- Ties the two sides of a robot's riveted cage. One design serves five places.
- Rails: 25.4 mm square, inner faces 558.6 mm apart. Datum: mid-length.
- Joining plates, 4 mm rivets: above and below at ±266.6 and ±241.2 mm; in front and behind also at ±215.8.
- A shelf is riveted on top at ±215.8 and ±88.8.
- Cables and air tubes pass vertically at ±190.4 and ±165, in grommets for 16 mm holes.
- Two 7.9 mm rods stand in the top face at ±114.2, 3.6 mm ahead of the middle.
- At mid-length an 8 mm spacer enters from the front and stands on the rear wall, held by an M5 screw from behind. It steadies the lift's guide.
- Load: 230 N fore and aft at mid-length, with 1 mm of bending allowed.
- Ten a year.

The rails set the height, so I take 25.4 mm square 6061 tube with a 1.6 mm wall and saw it to 558.6 mm to fit between them.

With 230 N at the middle of a simply supported span, it bends 230 x 558.6³/(48 x 69,000 x 14,445) = 0.84 mm. The stress at the spacer's holes is about 36 MPa, so a heavier wall would add only mass.

The front wall has an 8 mm seat for the spacer and the rear wall only a 5.5 mm hole, so the screw clamps one wall and cannot crush the tube.

Rivet holes of 4.1 mm run along the tube at 25.4 mm pitch, which matches every plate and the shelf. The vertical rows leave out the stations of the cable holes and rod feet. Drilling every tube with all the holes means one jig and one kind of spare, though some holes stay empty.

The part in FreeCAD (millimetres):

```python
"""Cross tube. In the middle frame it steadies the V-guide, and on the middle level it takes the feet of the leaning rods.

x runs from the tube's left end, so mid-length is at x = 279.3; y points forward and z up.
"""

import math
import FreeCAD as App
import Part
from FreeCAD import Vector

INCH = 25.4
X, Y, Z = Vector(1, 0, 0), Vector(0, 1, 0), Vector(0, 0, 1)
SIDES = {-1: "left", 1: "right"}
CLEAR = {3: 3.4, 4: 4.5, 5: 5.5, 6: 6.6}
RIVET_HOLE = 4.1
TUBE = INCH
WALL = 1.6
HALF = TUBE / 2
RAIL_Y = 292.0  # from mid-length to the middle of a rail
INNER = RAIL_Y - HALF
POST_Y = INNER - HALF
MIDDLE_X = 539.5
MID_Z = 34 * INCH
CROSS_HOLES = [s * (POST_Y - INCH * k) for s in SIDES for k in range(11)]
CABLE_WAYS, CABLE_WAY_D = (POST_Y - 3 * INCH, POST_Y - 4 * INCH), 16.0
GUIDE_STANDOFF = (8.0, 5.2)
ROD_TOP = 1968.0
SOCKET_BORE = 8.3
LEAN = 2.2
LEAN_TIP = 494.0
LEAN_Y = POST_Y - 6 * INCH


def drill(shape, points, way, d, depth):
    return shape.cut([Part.makeCylinder(d / 2, depth, p, way) for p in points])


def tube(length, wide=TUBE, high=TUBE, wall=WALL):
    """A length of box section along x."""
    outer = Part.makeBox(length, wide, high, Vector(0, -wide / 2, -high / 2))
    inner = Part.makeBox(length, wide - 2 * wall, high - 2 * wall, Vector(0, wall - wide / 2, wall - high / 2))
    return outer.cut(inner)


def across(shape, stations, way, d=RIVET_HOLE, start=0.0, depth=TUBE):
    """Holes through a cage tube that begins at start; with depth WALL, through its first wall only."""
    return drill(shape, [X * (s - start) - way * HALF for s in stations], way, d, depth)


def lean_x(z):
    return LEAN_TIP + (ROD_TOP - z) * math.tan(math.radians(LEAN))


def cross_holes_but(*others):
    return [y for y in CROSS_HOLES if min(abs(abs(y) - other) for other in others) > 1]


member = tube(2 * INNER)
member = across(member, CROSS_HOLES, Y, start=-INNER)
member = across(member, [0], Y * -1, CLEAR[5], -INNER)
member = across(member, [0], Y * -1, GUIDE_STANDOFF[0], -INNER, WALL)
member = across(member, cross_holes_but(*CABLE_WAYS, LEAN_Y), Z, start=-INNER)
member = across(member, [s * y for s in SIDES for y in CABLE_WAYS], Z, CABLE_WAY_D, -INNER)
sockets = [Vector(INNER + s * LEAN_Y, MIDDLE_X - lean_x(MID_Z + HALF), HALF) for s in SIDES]
member = drill(member, sockets, Z * -1, SOCKET_BORE, WALL)

result = member
Part.show(result)
```
